- Where an alternator's leads rise through the steel floor of its terminal box, this part holds them off the metal and closes the gap round them.
- The floor has a window 198 × 36 mm with 10 mm corner radius. Its centre is the datum. The part lies on the floor, inside the box.
- Four main leads of 22 mm diameter pass on the window's long centre line, at −54, −9, 36 and 81 mm.
- Four thin leads of 4 mm diameter pass at −84 mm along that line, and 4 and 12 mm to either side of it.
- The main leads carry up to 476 A and get warm. The whole alternator shakes with its engine.
- 800 a year.

A lead that shakes against a sheet edge wears through its insulation. Soft rubber with a hole for each lead prevents that, and shuts the window at the same time. I use EPDM, which stands the warmth of the leads.

The holes are 20 and 3.5 mm, about a tenth less than the leads, so the rubber grips them. Holes of 22 and 4 mm, the leads' own diameters, would only touch them, and a lead that is slightly thin would have a gap round it and could chafe. In these places the main leads stay 7 mm from the window's edge and the thin ones 4 mm.

The sheet is 222 × 60 mm, so it laps the floor by 12 mm all round, which gives the glue a hold. It is 4 mm thick, enough to keep the leads in place and still give as they move. The narrowest strips, between the thin leads, are 4.5 mm wide and don't tear out when cut.

All eight holes and the outline lie in one flat sheet. A steel-rule die cuts them in one stroke, and such a die is cheap enough for 800 pieces a year.

CAD program (CadQuery, mm):

```python
"""Lead seal. Holds the leads where they rise into the terminal box, clear of the window's edge.

The window's centre is at x = -661, y = 60; the underside, which lies on the floor, is at z = 0.
"""

import cadquery as cq

SAE_X = 1440
STATOR_HOLE_D = 20  # grips a lead of 22
SMALL_HOLE_D = 3.5  # grips a lead of 4
LEAD_SLOT, LEAD_RISE_Y = (-760, -562, 42, 78, 10), 60  # where the leads pass the box's floor
SMALL_LEAD_SEATS = {lead: (-745, LEAD_RISE_Y + y) for lead, y in (("heater", -12), ("field minus", -4), ("field plus", 4), ("auxiliary", 12))}
POLE_PITCH = 45
BREAKER_AT = (770, 688)
BAR_X = [BREAKER_AT[0] + k * POLE_PITCH for k in (-1, 0, 1, 2)]  # L1, L2, L3, N
CABLE_SEAL_T = 4

LINK_X = [x - SAE_X for x in BAR_X]

near, far, front, back, corner = LEAD_SLOT
seal = (
    cq.Workplane("XY")
    .box(far - near + 24, back - front + 24, CABLE_SEAL_T, centered=False)
    .translate((near - 12, front - 12, 0))
    .edges("|Z")
    .fillet(corner)
)
stator_leads = (
    cq.Workplane("XY")
    .pushPoints([(x, LEAD_RISE_Y) for x in LINK_X])
    .circle(STATOR_HOLE_D / 2)
    .extrude(CABLE_SEAL_T)
)
small_leads = (
    cq.Workplane("XY")
    .pushPoints(list(SMALL_LEAD_SEATS.values()))
    .circle(SMALL_HOLE_D / 2)
    .extrude(CABLE_SEAL_T)
)

result = seal.cut(stator_leads).cut(small_leads)
```
